Design the shaft of a hydraulic orbital motor; it is also the rotary valve. Distances count from its free end.

- Hub: 16 mm bore, 28 long, key 5 x 5 x 16, M6 end screw. The cover starts at 29.
- Seals for a 17 mm journal between 29 and 42. A needle thrust bearing 17 x 30 x 2 ends at 50.5.
- Honed bore, 32 mm (+0.007/0), from 44 to 97, where a hard plate stops the shaft.
- In the bore: feed A at 63, feed B at 87, and five windows, 6 wide, 72° apart, at 75. A four-tipped star turns with the shaft; each tip needs one supply and one return slot.
- A cardan shaft enters from the rear to 55.6. Its eight crowned teeth (module 1.75, 25°, 15.4 over tips, 3.14 thick on the 14 mm pitch circle) centre on 64.6 and lean 2.7°; every second one lines up with a star tip.
- Loads: 57 N m; 1,600 N sideways at 14; 800 N axially.
- Leakage inside must reach the thrust bearing.

One piece does three jobs: it drives the hub, runs as a plain bearing and times the oil. It is turned from 20MnCr5, milled, broached, carburised and ground, which gives hard running faces over a tough core.

The spool is 31.985 mm, so play is at least 0.015. Ring grooves 6 mm wide face the feeds at 63 and 87. Four slots from each interleave at 75. Slot and window together span 44.5°, just under the 45° pitch, so no window joins supply to return. The slots lie in parallel pairs, so one set-up mills two, and 3.8 mm of wall is left to the cavity.

The blind spline has 5.2 mm of chip room beneath it. Two 2 mm drillings lead leakage from the cavity to the thrust bearing.

At the shoulder the 17 mm journal bends at 1,600 × 36.5 × 32 / (π × 17³) = 121 MPa. A sloped step from 16 to 17 mm spares the seal lips and stops the hub 2.5 mm before the cover.

CAD program (CadQuery, mm):

```python
"""Output shaft."""

from math import acos, cos, degrees, hypot, pi, radians, sin, tan
import cadquery as cq

SEAM = 0.3  # chamfer at every joint
SHAFT_OUT = 34
FRONT_H = 10
HOUSING_H = 53
PLATE_H = 5
RING_H = 15
Z_HOUSING = SHAFT_OUT + FRONT_H
Z_CHANNEL = Z_HOUSING + HOUSING_H
Z_DISTRIBUTOR = Z_CHANNEL + PLATE_H
Z_RING = Z_DISTRIBUTOR + PLATE_H
Z_END = Z_RING + RING_H
SPOOL_PLAY = 0.015
LOBES = 5
M6 = 6
M6_CORE = 5
TAP_DEPTH, TAP_DRILL_DEPTH, DRILL_POINT = 14.5, 18, 140
BORE_D, SPOOL_ROOT_D, SPOOL_GROOVE_W, SPOOL_GROOVE_FILLET = 32, 26, 6, 1
WINDOW_H, GROOVE_OFFSET = 31, 12
GROOVE_HEIGHTS = [WINDOW_H - GROOVE_OFFSET, WINDOW_H + GROOVE_OFFSET]  # A, B
SLOT_PAIRS, SLOT_W, SLOT_OFFSET = LOBES - 1, 5.85, 6  # slot and window span 44.5 degrees
SLOT_FLOOR, SLOT_FILLET = 12, 0.76  # the two slots of a pair are parallel, not radial
SLOT_START, SLOT_PAST = GROOVE_OFFSET - 1, 2.5
SPIGOT_H = 5
NEEDLE_H = 2
RACE_H, RACE_SEAT_H = 6.5, 2  # the ring that backs the needles; it starts 2 before the bore
Z_RACE = Z_HOUSING - RACE_SEAT_H
Z_SHOULDER = Z_RACE + RACE_H + NEEDLE_H
TEETH, MODULE, PRESSURE_ANGLE, SHIFT = 8, 1.75, 25, 0.35
CARDAN_L = 64
CROWN_R = 45
CROWN_FACET = 2
CROWN_SLOPES = [k * CROWN_FACET / 2 / CROWN_R for k in (1, 3)]  # 1.3 and 3.8 degrees, on the cardan shaft's teeth; it leans 2.7
THINNING = CROWN_FACET * (CROWN_SLOPES[1] - CROWN_SLOPES[0])  # what the inner facets take off a flank
SOCKET_MINOR_D, SOCKET_MAJOR_D, FLANK_PLAY = 12.9, 16, 0.1  # the lean takes up most of this play
SPACER_H = 2
CARDAN_FLOAT = 0.2
Z_SPACER = Z_END - CARDAN_FLOAT - SPACER_H
SHAFT_D, SHAFT_EDGE = 16, 0.5
HUB_GAP = 2.5  # the step that stops the hub stands this far before the spigot
SHAFT_L = SHAFT_OUT - SPIGOT_H - HUB_GAP
KEY_W, KEY_L, KEYWAY_W, KEYWAY_H, Z_KEY = 5, 16, 4.97, 3, 14  # keyway P9
JOURNAL_D, LEAD_IN_L, END_FLOAT = 17, 0.9, 0.15  # the step is a 30 degree lead-in for the seals' lips
SHOULDER_D, SHOULDER_EDGE, SHOULDER_FILLET = 29.2, 2, 0.3  # the needles' track runs from 19 to 29
CAVITY_D, RELIEF_D, RELIEF_H, SOCKET_L = 17.5, 17, 5.2, 10.5
VENT_D, VENT_L, VENT_RISE = 2, 10, 35
Z_FLOOR = Z_SPACER - CARDAN_L - 2 * CARDAN_FLOAT
Z_SOCKET = Z_FLOOR + RELIEF_H
Z_SPOOL_END = Z_CHANNEL - END_FLOAT


def polar(r, angle, z=None):
    xy = (r * cos(radians(angle)), r * sin(radians(angle)))
    return xy if z is None else (*xy, z)


def turned(profile):
    """A solid of revolution from (radius, z) corners."""
    return cq.Workplane("XZ").polyline(profile).close().revolve(360, (0, 0, 0), (0, 1, 0))


def point_length(d):
    return d / 2 / tan(radians(DRILL_POINT / 2))


def drilling(d, depth):
    """A blind hole along -z that ends in the drill's point."""
    return turned([(0, 0), (d / 2, 0), (d / 2, -depth), (0, -depth - point_length(d))])


def tapped_hole(d=M6, length=TAP_DEPTH, core=M6_CORE, depth=TAP_DRILL_DEPTH):
    return drilling(core, depth).union(cq.Workplane("XY").circle(d / 2).extrude(-length))


def vent_drillings():
    """(start, direction, length) of the two holes from the spool's front chamfer to its cavity."""
    r, z = (BORE_D - SPOOL_PLAY + SHOULDER_D) / 4, Z_SHOULDER + SHOULDER_EDGE / 2
    across, along = polar(1, VENT_RISE)
    return [(polar(r + across, a, z - along), polar(-across, a, along), VENT_L + 1) for a in (90, 270)]


def slot_pair():
    """(y, z from, z to) of the slot from groove A and the slot from groove B, on the side that faces +x."""
    z = Z_HOUSING + WINDOW_H
    return [(-SLOT_OFFSET, z - SLOT_START, z + SLOT_PAST), (SLOT_OFFSET, z - SLOT_PAST, z + SLOT_START)]


def valve_slot(y, low, high):
    plane = cq.Plane((SLOT_FLOOR, y, (low + high) / 2), (0, 0, 1), (1, 0, 0))
    return (
        cq.Workplane(plane)
        .slot2D(high - low + SLOT_W, SLOT_W)
        .extrude(SLOT_W)
        .faces("<X")
        .edges()
        .fillet(SLOT_FILLET)
    )


def spline_flanks(root_d, tip_d, extra, points=3):
    """Points on each involute flank, anticlockwise; extra thickens the teeth on each side."""
    pressure, pitch_r = radians(PRESSURE_ANGLE), TEETH * MODULE / 2
    at_base = (MODULE * (pi / 4 + SHIFT * tan(pressure)) - THINNING + extra) / pitch_r + tan(pressure) - pressure
    radii = [(root_d + (tip_d - root_d) * k / (points - 1)) / 2 for k in range(points)]
    rolls = [acos(min(1, pitch_r * cos(pressure) / r)) for r in radii]
    flank = [(r, degrees(at_base - tan(roll) + roll)) for r, roll in zip(radii, rolls)]
    return [[polar(r, k * 360 / TEETH + side * a) for r, a in flank[::-side]] for k in range(TEETH) for side in (-1, 1)]


def arc_middle(start, end):
    """The point halfway along the arc about the origin from start to end."""
    x, y = start[0] + end[0], start[1] + end[1]
    scale = hypot(*start) / hypot(x, y)
    return (x * scale, y * scale)


def spline_socket(length):
    flanks = spline_flanks(SOCKET_MINOR_D, SOCKET_MAJOR_D, FLANK_PLAY)
    section = cq.Workplane("XY", origin=(0, 0, Z_SOCKET)).moveTo(*flanks[0][0])
    for flank, following in zip(flanks, flanks[1:] + flanks[:1]):
        section = section.threePointArc(flank[1], flank[2])
        section = section.threePointArc(arc_middle(flank[2], following[0]), following[0])
    return section.close().extrude(length)


spool_r = (BORE_D - SPOOL_PLAY) / 2
shaft = turned([(0, 0), (SHAFT_D / 2 - SHAFT_EDGE, 0), (SHAFT_D / 2, SHAFT_EDGE), (SHAFT_D / 2, SHAFT_L),
                (JOURNAL_D / 2, SHAFT_L + LEAD_IN_L), (JOURNAL_D / 2, Z_SHOULDER), (SHOULDER_D / 2, Z_SHOULDER),
                (spool_r, Z_SHOULDER + SHOULDER_EDGE), (spool_r, Z_SPOOL_END - SEAM), (spool_r - SEAM, Z_SPOOL_END), (0, Z_SPOOL_END)])
shaft = shaft.edges(
    cq.selectors.BoxSelector(
        (-JOURNAL_D / 2 - 1, -JOURNAL_D / 2 - 1, Z_SHOULDER - 0.1),
        (JOURNAL_D / 2 + 1, JOURNAL_D / 2 + 1, Z_SHOULDER + 0.1),
        boundingbox=True,
    )
).fillet(SHOULDER_FILLET)

for h in GROOVE_HEIGHTS:  # supply and return grooves
    groove = (
        cq.Workplane("XY", origin=(0, 0, Z_HOUSING + h - SPOOL_GROOVE_W / 2))
        .circle(BORE_D / 2 + 1)
        .circle(SPOOL_ROOT_D / 2)
        .extrude(SPOOL_GROOVE_W)
        .edges(cq.selectors.RadiusNthSelector(0))
        .fillet(SPOOL_GROOVE_FILLET)
    )
    shaft = shaft.cut(groove)

for y, low, high in slot_pair():
    slot = valve_slot(y, low, high)
    for k in range(SLOT_PAIRS):
        shaft = shaft.cut(slot.rotate((0, 0, 0), (0, 0, 1), k * 360 / SLOT_PAIRS))

# chip room under the spline
shaft = shaft.cut(cq.Workplane("XY", origin=(0, 0, Z_FLOOR)).circle(RELIEF_D / 2).extrude(RELIEF_H))
shaft = shaft.cut(spline_socket(SOCKET_L))
shaft = shaft.cut(cq.Workplane("XY", origin=(0, 0, Z_SOCKET + SOCKET_L)).circle(CAVITY_D / 2).extrude(HOUSING_H))

for start, way, length in vent_drillings():
    plane = cq.Plane(origin=start, normal=-cq.Vector(*way))
    shaft = shaft.cut(cq.Workplane(obj=drilling(VENT_D, length).val().moved(plane.location)))

keyway = (
    cq.Workplane(cq.Plane((SHAFT_D / 2 - KEYWAY_H, 0, Z_KEY), (0, 0, 1), (1, 0, 0)))
    .slot2D(KEY_L, KEYWAY_W)
    .extrude(KEY_W)
)
shaft = shaft.cut(keyway)
shaft = shaft.cut(tapped_hole().rotate((0, 0, 0), (1, 0, 0), 180))  # for the hub's end screw

result = shaft
```
